The left arm of a hoist worn on the back carries a rope from the housing over the shoulder and lets it hang in front.

- Datum: the centre of the arm's root on the housing's left face. X is forward, Y outward, Z up.
- Root: leaves the face square, through a flange with a 30.3 mm bore.
- Upper support: a lug at Z 293, with an eye 31.5 mm along X and 30.3 mm along Y, centred on X 0, Y 110. The lug is slid on from the root.
- Rope outlet: about X 450, Y 155, Z 260, pointing forward and down.
- Shoulder padding rises to Z 374 between X 124 and 184.
- Foam sleeves and a clamp fit a 30 mm outside diameter. A 10 mm rope liner runs inside.
- Load at the outlet: 294 N down, and 589 N if one hook catches all. Slings in a V add 274 N inward.
- Dusty, and often knocked.
- 40 a year.

One tube can be both structure and rope duct, so the arm is a single length of 30 mm S355 tube with three bends made on a mandrel bender.

The outlet lies 450 mm ahead of the upright: 294 N gives 132 N m. A 2 mm wall has a section modulus of 1,155 mm³, hence 115 MPa, and 229 MPa if one hook takes everything. The V's side pull adds 123 N m of twist to the upright, a shear of 53 MPa.

From the root the tube runs 35 mm out, turns up on a 75 mm radius, and rises through the lug. A 108° bend of 105 mm radius carries it over the shoulder, with its underside at Z 441 at the crest. After 239 mm of straight, a 40° bend turns the last 100 mm to 58° below level, so the rope turns less at the outlet. The forward part splays outward by 5.5°, which brings the tip to Y 154.

The part in CadQuery (millimetres):

```python
"""Left boom. The centre of its root, the brief's datum, lies here at (0, 80, 235); the axes point the same way."""

import math

import cadquery as cq

WAIST = 80
DRUM_Z = 235
BOOM_D, BOOM_WALL, BOOM_Y, BOOM_SPLAY, ROOT_R, BOOM_RISE = 30, 2, 190, 5.5, 75, 586
BOOM_LEGS = [(105, 108), 239, (70, 40), 100]  # bends as (radius, angle), and straights

d = BOOM_D
bore = BOOM_D - 2 * BOOM_WALL

# Root: out along Y, then up to the foot of the crest
root_path = (
    cq.Workplane("YZ")
    .moveTo(WAIST, DRUM_Z)
    .lineTo(BOOM_Y - ROOT_R, DRUM_Z)
    .tangentArcPoint((ROOT_R, ROOT_R))
    .lineTo(BOOM_Y, BOOM_RISE)
)
root = (
    cq.Workplane("XZ", origin=(0, WAIST, DRUM_Z))
    .circle(d / 2)
    .circle(bore / 2)
    .sweep(root_path)
)

# Crest: forward and down, in an upright plane splayed outward
(r1, a1), reach, (r2, a2), tip = BOOM_LEGS
half, full = math.radians(a1 / 2), math.radians(a1)
chord = 2 * r2 * math.sin(math.radians(a2 / 2))
chord_angle = math.radians(90 - a1 - a2 / 2)
splay = math.radians(BOOM_SPLAY)

crest_plane = cq.Plane(
    origin=(0, BOOM_Y, BOOM_RISE),
    xDir=(math.cos(splay), math.sin(splay), 0),
    normal=(math.sin(splay), -math.cos(splay), 0),
)
crest_path = (
    cq.Workplane(crest_plane)
    .threePointArc(
        (r1 * (1 - math.cos(half)), r1 * math.sin(half)),
        (r1 * (1 - math.cos(full)), r1 * math.sin(full)),
    )
    .polarLine(reach, 90 - a1)
    .tangentArcPoint((chord * math.cos(chord_angle), chord * math.sin(chord_angle)))
    .polarLine(tip, 90 - a1 - a2)
)
crest = (
    cq.Workplane("XY", origin=(0, BOOM_Y, BOOM_RISE))
    .circle(d / 2)
    .circle(bore / 2)
    .sweep(crest_path)
)

result = root.union(crest)
```
